A magnetic key switches this underwater vehicle on, and the part guides and holds that key in the side of a flooded box on the hull. The box's wall is 2.5 mm ABS with a 15.1 mm hole. The key's shank is 11.8 mm in diameter and 42 mm long, under an 18 mm head that rests on the wall's outer face; its O-ring stands 12.5 mm across, centred 13 mm in from that face. The socket's axis runs level, 64 mm above the axis of the 110 mm round hull. A foam block lies 10 mm above the socket's axis. Fingers push and pull the key in salt water, often with sand about, so no water may be trapped behind it. Yearly need: five.

I turn the socket from ABS rod, so that it cements to the wall and takes the same paint. It is round throughout and comes off the lathe in its final form.

A 15 mm spigot, 2.5 mm long, fills the wall's hole and ends flush outside. Behind it the body steps up to 18 mm, so a pull on the key seats the shoulder against the wall instead of peeling the bond. With a 9 mm radius it passes under the foam with 1 mm to spare.

The bore is 12 mm, which squeezes the key's O-ring and holds the key by friction. The 24 mm length puts the ring near the middle of the bore and keeps the shank straight. A 30° lead-in, opening to 13.2 mm, takes the 12.5 mm ring without cutting it. The bore runs right through, so water and sand leave at the inner end.

The part in FreeCAD (millimetres):

```python
"""Key socket."""

import math
import FreeCAD as App
import Part
from FreeCAD import Vector

MOUTH_W, MOUTH_ANGLE = 0.6, 30  # lead-in for the key's O-ring: its width, and its angle from the axis
SHEET_T = 2.5
KEY_BORE = 12
KEY_SOCKET_D = 18
KEY_SOCKET_L = 24
KEY_SPIGOT_D = 15


def half_section(points):
    """A closed outline of (radius, z), to be revolved."""
    corners = [Vector(r, 0, z) for r, z in points]
    return Part.Face(Part.makePolygon(corners + corners[:1]))


MOUTH_L = MOUTH_W / math.tan(math.radians(MOUTH_ANGLE))
KEY_SOCKET_OUTSIDE = [(KEY_SPIGOT_D / 2 - 0.3, 0), (KEY_SPIGOT_D / 2, 0.3), (KEY_SPIGOT_D / 2, SHEET_T), (KEY_SOCKET_D / 2, SHEET_T), (KEY_SOCKET_D / 2, KEY_SOCKET_L)]
KEY_SOCKET_INSIDE = [(KEY_BORE / 2 + MOUTH_W, 0), (KEY_BORE / 2, MOUTH_L), (KEY_BORE / 2, KEY_SOCKET_L)]

# z runs inward from the wall's outer face. It is open at both ends, so that the key traps no water
seat = half_section([*KEY_SOCKET_OUTSIDE, *KEY_SOCKET_INSIDE[::-1]]).revolve(Vector(0, 0, 0), Vector(0, 0, 1), 360)

result = seat
Part.show(result)
```
